Closes a front corner of a simulator's welded floor frame and gives a seat strut its footing. Datum: the middle of the frame's diagonal brace, at its top; r outward to the corner, t along the brace toward the front, mm.

- The brace is 50 wide, r -25 to 25.
- A short tube crosses the corner from r 108 to 158. Two arms, 50 wide, stand on it at t ±65, from r 119 outward.
- Two side tubes, 50 wide, have outer faces that cross the brace's line at t ±202 and close outward, each at 30°. All tops are level, the edges of brace, short tube and side tubes are rounded to 7 mm, and the outer faces must stay free for weld beads.
- Seat strut: 40 square tube at t 122, r 0, with a foot about 62 long. It pulls with up to 1,400 N at 50° from upright.
- At one of the two corners a 45 round post also stands at t 20, and a 10 mm web, welded to the plate as well, ties it to the strut.
- A 130 kg rider may step anywhere on it when getting in; allow 1,800 N.
- 120 a year.

The frame already carries the corner, so a flat plate is enough: 5 mm S235, laser-cut, welded on and coated with the frame. It is a trapezium, 421 mm wide along the brace and 264 mm at the outer end, 136 mm deep.

The inner edge ends flush with the brace, whose rounded edge leaves a groove 7 mm deep there for the bead. The outer edge laps 3 mm over the short tube. The tube's edge is rounded there, so the plate stands 1 mm clear of it: a bead along the outer edge must fill that gap, and goes on before the arms. A plate long enough to reach the flat top would crowd the arms' own beads. The sides stop 5 mm short of the side tubes' outer faces, just past the flat top: the plate stands 0.3 mm clear there, and the bead lies on the rounding.

The strut's slanting foot overhangs the brace by 5 to 6 mm at two corners. The plate carries the outer corner; the inner one stands out past the plate's edge. From the brace's flat top to the bead at the outer edge the plate spans 93 mm. A rider's step of 1,800 N there gives 1,800 × 93 / 4 = 42 N m, or about 126 MPa over the 80 mm width of a shoe. S235 yields at 235 MPa, so the plate holds.

CAD program (build123d, mm):

```python
"""Corner plate.

The origin is the middle of the whole floor frame, level with the tubes' tops.
x runs along the brace and -y outward; the brief's datum lies at y = -325.
"""

import math
from build123d import *

def sin(angle):
    return math.sin(math.radians(angle))


def cos(angle):
    return math.cos(math.radians(angle))


def tan(angle):
    return math.tan(math.radians(angle))


def both_sides(half):
    """An outline that is symmetric about x = 0, from its right half."""
    return [*half, *[(-x, y) for x, y in reversed(half) if x]]


def hexagon_apothems(long, short):
    """From the middle to the long and to the short sides of a three-cornered hexagon."""
    return (long + 2 * short) * tan(30) / 2, (2 * long + short) * tan(30) / 2


def half_chord(radius, apothem):
    """Half the length, at that radius, of a line that runs across a corner between two sides at that apothem."""
    return (apothem - radius * sin(30)) / cos(30)


PLATE = 5
FLOOR_LONG = 725
FLOOR_SHORT = 222
FLOOR_TUBE = 50
FLOOR_LONG_R, FLOOR_SHORT_R = hexagon_apothems(FLOOR_LONG, FLOOR_SHORT)
FLOOR_BRACE_R, PLATE_END_R, FLOOR_LAND = 325, 436, 5


def flat(points, thickness, corner=0, plane=Plane.XY, mode=Mode.ADD):
    with BuildSketch(plane) as outline:
        Polygon(*points, align=None)
        if corner:
            fillet(outline.vertices(), corner)
    extrude(outline.sketch, thickness, dir=plane.z_dir, mode=mode)


radii = (PLATE_END_R, FLOOR_BRACE_R - FLOOR_TUBE / 2)
with BuildPart() as plate:
    flat(both_sides([(half_chord(r, FLOOR_LONG_R - FLOOR_LAND), -r) for r in radii]), PLATE, corner=4)

result = plate.part
```
